On a drone's nose motor, the propeller and an aluminium backplate are clamped against a step on the steel shaft, and that step is too narrow to bear on aluminium. The shaft is 8 mm across behind the step and continues as a hexagon, 6.5 mm across flats, which drives the backplate. The part goes between step and backplate, where 1.5 mm is left along the shaft. The backplate's rear face is flat and 52 mm across. An M6 nut, tightened to about 3 N·m, clamps the stack with some 2.5 kN, in rain and vibration. One goes on each of 120 aircraft a year.

The step offers only about 12 mm² round the hexagon, so 2.5 kN presses there at some 210 MPa. Aluminium could settle under that, and the nut would then lose its clamp. A hard steel washer takes the pressure and spreads it.

At 16 mm across, it covers about 163 mm² of the backplate, which brings the mean pressure down to 15 MPa. Its rim overhangs the step by 4 mm and is bent by the clamp, so I use spring-hard 301 strip at the full 1.5 mm available. Stainless steel also suits the rain.

The hole is a hexagon of 6.65 mm across flats. It slides over the shaft with 0.15 mm of play, and leaves more of the step in contact than a round hole over the corners would. A laser cuts both outlines from strip, and tumbling takes off the burr that would keep the faces apart.

The model, in CadQuery:

```python
"""Thrust washer. Hard steel: it spreads the nut's clamp from the shaft's narrow shoulder over the backplate.."""

import math

import cadquery as cq

HEX_AF = 6.5
THRUST_WASHER = (16, 1.5)

result = (
    cq.Workplane("XY")
    .circle(THRUST_WASHER[0] / 2)
    .polygon(6, (HEX_AF + 0.15) / math.cos(math.pi / 6))
    .extrude(THRUST_WASHER[1])
)
```
